- Protects twelve cables and hoses where they pass up through a robot's turning waist.
- It sits in a fixed steel sleeve. Taking the sleeve's lower end as zero, the sleeve is 291 mm long, with a 98 mm bore and a 110 mm outside diameter at the top.
- The bundle is 76 mm across. It twists by 180° each way and rubs as it does so. Below the sleeve it bends off sideways.
- A cable clamp turns 22 mm above the sleeve's top end.
- It goes in from above once the sleeve is fitted, and must not turn or drop.
- Oil may be present nearby. 400 a year.

The cables rub with every turn of the waist, so the surface must be slippery and free of edges. Acetal is both slippery and oil-resistant, and turns cleanly from hollow bar.

The bore is 88 mm, 6 mm clear all round the bundle. Both mouths flare to 95 mm over the last 9 mm, and the lower one stands 11.7 mm beyond the steel, so the bending cables never meet the sleeve's edge. Most of the outside is 97.5 mm and slides in freely. Only the top 30 mm, at 98.06, presses into the bore. A collar of 108 by 8 mm rests on the sleeve's end and stays 14 mm below the clamp.

The press alone won't keep the liner from turning. On this diameter acetal shrinks about 0.01 mm more than steel for each degree, so the 0.06 mm of grip is gone once the waist is 6 °C colder than at fitting. So a pin in the sleeve's end stands in a notch in the collar's edge, 3.2 mm wide and 4 mm deep. The notch is milled from the side through the collar's whole height, and the fitter sees the pin go in. The sleeve's designer is asked for the pin: 3 mm thick and 12 mm long, with half its length pressed into the top end on a 104 mm circle, which leaves 1.5 mm of steel on each side of it.

The lower mouth's rim is rounded to a radius of 1 mm. With a plain chamfer outside the flare, the rim would be only 0.25 mm wide, and a sharply bent cable would chafe on it.

The model, in CadQuery:

```python
"""Cable liner. z points up, and the sleeve's lower end is at z = 177."""

import cadquery as cq

LEAD = 1  # lead-in chamfer
PRESS = 0.06
SLIP = 0.04
DECK_Z = 182
WAIST_OUT_Z = 222
SLEEVE_D, SLEEVE_BORE, SLEEVE_TOP = 110, 98, 468
LINER_BORE, LINER_COLLAR, LINER_LIP, LINER_BELL = 88, 8, 12, [(3.5, 0), (1.5, 2), (0.5, 5), (0, 9)]  # the mouths' flare, and its depth
LINER_RIM = 1  # radius of the lower mouth's rim; the rounding takes 0.3 off the lip
LINER_NOTCH = (3.2, 4)  # width and depth, for a 3 mm pin in the sleeve's end


def turned_line(steps, lead=LEAD, bore=False):
    """(radius, z) points of a stepped shaft or bore, with a lead-in on each edge that stands out."""
    way, z, line = -1 if bore else 1, steps[0], []
    radii = [None, *(d / 2 for d, _ in steps[1:]), None]
    for k, (d, to) in enumerate(steps[1:]):
        r = d / 2
        low, high = (0 if not r else lead if other is None else min(lead, 0.5 * way * (r - other)) for other in (radii[k], radii[k + 2]))
        line += [(r - way * low, z), (r, z + low)] if low > 0.1 else [(r, z)]
        line += [(r, to - high), (r - way * high, to)] if high > 0.1 else [(r, to)]
        z = to
    return line


CABLE_SLEEVE = [DECK_Z - 5, (SLEEVE_D + 8, DECK_Z), (SLEEVE_D + PRESS, WAIST_OUT_Z), (SLEEVE_D - SLIP, SLEEVE_TOP)]
CABLE_LINER = [CABLE_SLEEVE[0] - LINER_LIP, (SLEEVE_BORE - 0.5, SLEEVE_TOP - 30), (SLEEVE_BORE + PRESS, SLEEVE_TOP), (SLEEVE_D - 2, SLEEVE_TOP + LINER_COLLAR)]
LINER_WAY = [(LINER_BORE / 2 + flare, end + way * depth) for end, way in ((CABLE_LINER[0], 1), (CABLE_LINER[-1][1], -1)) for flare, depth in LINER_BELL[::way]]

outline = turned_line(CABLE_LINER)[1:] + LINER_WAY[::-1]  # flare and outside meet in one corner at the lower mouth
section = cq.Sketch().polygon([*outline, outline[0]]).vertices("<Y").fillet(LINER_RIM).reset()

notch = (
    cq.Workplane("XY")
    .box(LINER_NOTCH[0], 2 * LINER_NOTCH[1], 3 * LINER_COLLAR)
    .translate((0, CABLE_LINER[-1][0] / 2, CABLE_LINER[-1][1]))
)

liner = (
    cq.Workplane("XZ")
    .placeSketch(section)
    .revolve(360, (0, 0, 0), (0, 1, 0))
    .cut(notch)
)

result = liner
```
